Carry a wheel bearing in front of a motor plate. Datum: the wheel's axis on the plate's outer face; x forward, y up, z outward.

- Bearing: 26 mm outside, 7 mm wide, from z = 12.3 to 19.3. It must be held both ways along z.
- The hub's clamp collar turns between z = 1 and 9, sweeping a radius of 17.8 mm. Its screw is tightened from above.
- The wheel's centre starts at z = 21.9; its rim, 89 mm across inside, reaches back towards the plate.
- The plate is 6 mm thick, reaches from y = −18.4 to 19.7 and can be tapped M3 anywhere more than 20 mm from the axis. On it stand a screw head, 11.1 mm across, at x = −34.7, y = 7, and a 9 mm washer at x = 36.3, y = −2.7.

The wheel puts 45 N on the bearing, and a sideways shove adds up to 36 N at the tyre, 76 mm from the axis. The motor's shaft sets the true centre. Two a year.

The clamp screw has to be reached from above, so the block cannot be a ring standing on the plate. It reaches over the collar from one foot, with its underside at z = 10, 1 mm clear.

The foot is in front, from x = 18.5 to 30.5. Behind the axle the same foot would sit on the frame screw's head, which reaches in to x = −29.2.

The bearing is pressed in against a 1.5 mm lip and kept by a snap ring in a 26.8 mm groove. The lip ends at z = 20.8, 1.1 mm short of the wheel. Three M3 × 20 screws pass through 3.4 mm holes, so the shaft can centre the block before they are tightened.

A sideways shove gives 36 N × 76 mm = 2.7 N·m, only a few MPa in the 12 × 32 mm foot. Room sets the sizes, not strength. It is milled from 6061-T6, with seat, groove and foot in one set-up so that they stay true.

The model, in OpenSCAD:

```openscad
// Bearing block. It holds the bearing between a lip and a snap ring. The hub centres it on the motor's shaft before its screws are tightened.

$fn = 96;
eps = 0.01;

M3_HOLE = 3.4;
PLATE_T = 6;
BEARING_D = 26;
BEARING_W = 7;
RING_CHAMFER = 0.3;
BEARING_PRESS = 0.01;  // m5 on the hub and N7 in the block
BORE_GROOVE_D = 26.8;
BORE_GROOVE_W = 1.1;
BORE_GROOVE_EDGE = 1.2;
HUB_GAP = 1;  // to the motor plate, and from the collar to the bearing block
HUB_COLLAR_L = 8;
HUB_SHOULDER_Z = HUB_COLLAR_L + HUB_GAP + BORE_GROOVE_EDGE + BORE_GROOVE_W;
BLOCK_W = 32;
BLOCK_CORNER = 2;
FOOT_X0 = 18.5;
FOOT_X1 = 30.5;
FOOT_PITCH = 11.5;
FOOT_H = HUB_COLLAR_L + 2 * HUB_GAP;
BEARING_Z = HUB_GAP + HUB_SHOULDER_Z;
BLOCK_SEAT_D = BEARING_D - BEARING_PRESS;
BLOCK_LIP_Z = BEARING_Z + BEARING_W;
BLOCK_LIP_D = 23.5;
BLOCK_LIP_T = 1.5;
BLOCK_H = BLOCK_LIP_Z + BLOCK_LIP_T;
BLOCK_HOLES = [for (k = [-1, 0, 1]) [(FOOT_X0 + FOOT_X1) / 2, k * FOOT_PITCH]];
BLOCK_SCREW_L = 20;
BLOCK_CBORE = 6;
BLOCK_GRIP = BLOCK_SCREW_L - PLATE_T + 0.5;

module outline() {
    hull() {
        circle(d = BLOCK_W);
        for (side = [-1, 1])
            translate([FOOT_X1 - BLOCK_CORNER, side * (BLOCK_W / 2 - BLOCK_CORNER)])
                circle(r = BLOCK_CORNER);
    }
}

module bearing_bore() {
    // bearing seat, with a chamfer at its mouth
    translate([0, 0, FOOT_H - eps])
        cylinder(d = BLOCK_SEAT_D, h = BLOCK_LIP_Z - FOOT_H + eps);
    translate([0, 0, FOOT_H - eps])
        cylinder(r1 = BLOCK_SEAT_D / 2 + RING_CHAMFER + eps, r2 = BLOCK_SEAT_D / 2,
                 h = RING_CHAMFER + eps);
    // snap ring groove
    translate([0, 0, BEARING_Z - BORE_GROOVE_W])
        cylinder(d = BORE_GROOVE_D, h = BORE_GROOVE_W);
    // through the lip
    translate([0, 0, -eps])
        cylinder(d = BLOCK_LIP_D, h = BLOCK_H + 2 * eps);
}

module screw_hole() {
    translate([0, 0, -eps])
        cylinder(d = M3_HOLE, h = BLOCK_H + 2 * eps);
    translate([0, 0, BLOCK_GRIP])
        cylinder(d = BLOCK_CBORE, h = BLOCK_H - BLOCK_GRIP + eps);
}

module block() {
    difference() {
        linear_extrude(BLOCK_H) outline();
        translate([-FOOT_X0, -BLOCK_W / 2 - eps, -eps])
            cube([2 * FOOT_X0, BLOCK_W + 2 * eps, FOOT_H + eps]);
        bearing_bore();
        for (p = BLOCK_HOLES)
            translate(p) screw_hole();
    }
}

block();
```
